We need the deck that closes a hose drone's centre frame and carries its batteries. Datum: centre, x aft, mm.

From below:
- arm blocks 190 out on the 45° diagonals: M6 at ±39 along, ±21 across; 8 mm pin 39 inboard, pushed inward with 7.5 kN
- M5 posts (±278,±95), (±95,±187)
- web tabs 30×4, 50 either side of (0,±187), (±278,0)

On top:
- battery tray, M4 (±155,±60), (±45,±135), 30 kg at 2 g
- flight controller, M4 (-238±20,±45)
- stop receiver, M4 (-242,-100±32)
- antenna studs M10 (-210,132), (210,-132)
- lead grommets 20 at (-238,0), (-205,-70)

With the tray off, a hand must reach eight plugs about 100 from the centre, a board at (-166,0) and terminals at (146,±32). Battery leads with 42×22 plugs drop through near x = 246. Two voltage regulators, with cooling fins on top, stand below at (0,±138).

The canopy's inside is an octagon through (±293,±130), (±201,±198). Make 200 yearly.

The plate has to be stiff in its plane yet open enough to work through. I take 4 mm 7075-T6, laser-cut, with the M4 threads tapped in a jig. The arm pins press on it with 7.5 kN / (8 × 4 mm) = 234 MPa, which this alloy carries, as it yields at about 500 MPa. Four millimetres also gives an M4 screw more than five turns.

A round 190 mm hatch in the middle lets a hand reach the plugs. Two windows of 76 × 90 mm open the board and the terminals, and one of 50 × 180 mm passes the battery leads with their plugs on. Two more openings, 56 mm square, lie at y = ±138, above the regulators' fins. All window corners have 12 mm radii, so that the load flows round them without a sharp notch.

The outline stays a little over 2 mm inside the canopy, so the canopy drops over it freely.

The model, in build123d:

```python
"""Upper plate."""

from build123d import *

ARM_Z = 600
ARM_ANGLES = {"rear right": 45, "front right": 135, "front left": 225, "rear left": 315}
CLEAR = {3: 3.4, 4: 4.5, 5: 5.5, 6: 6.6, 8: 9}  # ISO 273 clearance holes
CANOPY_X, CANOPY_Y, NOSE_Y, SIDE_X = 300, 205, 133, 203  # the rim's octagon
CANOPY_SCREW_X = 95
UPPER_T = 4
UPPER_IN = 9
BLOCK_R = 190
BLOCK_L = 100
BLOCK_FOOT = 22
BLOCK_SCREW_X = (BLOCK_L - BLOCK_FOOT) / 2
BLOCK_SCREW_Y = 21
SHEAR_PIN_D = 8
STANDOFF_X = 278
STANDOFF_Y = 95
POST_Y = 187
WEB_T = 4
TAB_W = 30
TAB_PITCH = 100
TAB_PLAY = 0.2
HATCH_D = 190
TRAY_SCREWS = [(i * x, j * y) for x, y in ((155, 60), (45, 135)) for i in (-1, 1) for j in (-1, 1)]
WINDOW_X = 246
WINDOW_SIZE = (50, 180)
GROMMET_D = 20
SWITCH_X = 146
HUB_BOARD_X = -166
REGULATOR_Y = 138
RECEIVER_AT = (-242, -100)
RECEIVER_FOOT = 32
RECEIVER_LEAD = (-205, -70)
CONTROLLER_X = -238
CONTROLLER_FEET = (40, 90)
GNSS_AT = [(-210, 132), (210, -132)]
GNSS_STUD = 10
SIDES = (1, -1)
ARMS = [Pos(0, 0, ARM_Z) * Rot(0, 0, a) for a in ARM_ANGLES.values()]
BLOCKS = [arm * Pos(BLOCK_R, 0, 0) for arm in ARMS]
BLOCK_HOLES = [(i * BLOCK_SCREW_X, j * BLOCK_SCREW_Y) for i in SIDES for j in SIDES]
BLOCK_SCREWS = [tuple((block * Pos(hole)).position)[:2] for block in BLOCKS for hole in BLOCK_HOLES]
SHEAR_PINS = [tuple((block * Pos(-BLOCK_SCREW_X, 0)).position)[:2] for block in BLOCKS]
STANDOFFS = [(i * STANDOFF_X, j * STANDOFF_Y) for i in SIDES for j in SIDES]
POSTS = [(i * CANOPY_SCREW_X, j * POST_Y) for i in SIDES for j in SIDES]
WEBS = [Rot(0, 0, a) * Pos(0, r, 0) for a, r in ((0, POST_Y), (90, STANDOFF_X), (180, POST_Y), (270, STANDOFF_X))]
RECEIVER_SCREWS = [(RECEIVER_AT[0], RECEIVER_AT[1] + s * RECEIVER_FOOT) for s in SIDES]
DAMPERS = [(CONTROLLER_X + i * CONTROLLER_FEET[0] / 2, j * CONTROLLER_FEET[1] / 2) for i in SIDES for j in SIDES]
DECK_LEADS = [(CONTROLLER_X, 0), RECEIVER_LEAD]


def rim_outline(out=0):
    """The canopy's rim, grown by out."""
    with BuildSketch() as rim:
        half = [(CANOPY_X, -NOSE_Y), (CANOPY_X, NOSE_Y), (SIDE_X, CANOPY_Y), (-SIDE_X, CANOPY_Y)]
        Polygon(*half, *[(-x, -y) for x, y in half], align=None)
        if out:
            offset(amount=out, kind=Kind.INTERSECTION)
    return rim.sketch


def frame_holes():
    """Holes for the arm blocks, their pins and the posts, and slots for the webs' tabs."""
    with BuildSketch() as holes:
        with Locations(*BLOCK_SCREWS):
            Circle(CLEAR[6] / 2)
        with Locations(*SHEAR_PINS):
            Circle((SHEAR_PIN_D + 0.1) / 2)
        with Locations(*STANDOFFS, *POSTS):
            Circle(CLEAR[5] / 2)
        with Locations(*WEBS), GridLocations(TAB_PITCH, 0, 2, 1):
            Rectangle(TAB_W + 2 * TAB_PLAY, WEB_T + TAB_PLAY)
    return holes.sketch


UPPER_TAPS = {4: TRAY_SCREWS + DAMPERS + RECEIVER_SCREWS}

outline, holes = rim_outline(-UPPER_IN), frame_holes()
with BuildPart() as plate:
    with BuildSketch() as blank:
        add(outline)
        fillet(blank.vertices(), 12)
        add(holes, mode=Mode.SUBTRACT)
        Circle(HATCH_D / 2, mode=Mode.SUBTRACT)  # a hand reaches the eight plugs
        with Locations((HUB_BOARD_X, 0), (SWITCH_X, 0)):
            RectangleRounded(76, 90, 12, mode=Mode.SUBTRACT)  # and the hub board and the terminals
        with Locations((WINDOW_X, 0)):
            RectangleRounded(*WINDOW_SIZE, 12, mode=Mode.SUBTRACT)
        with GridLocations(0, 2 * REGULATOR_Y, 1, 2):
            RectangleRounded(56, 56, 12, mode=Mode.SUBTRACT)
        for d, places in ((GROMMET_D, DECK_LEADS), (GNSS_STUD + 0.5, GNSS_AT), *UPPER_TAPS.items()):
            with Locations(*places):
                Circle(d / 2, mode=Mode.SUBTRACT)
    extrude(amount=UPPER_T)

result = plate.part
```
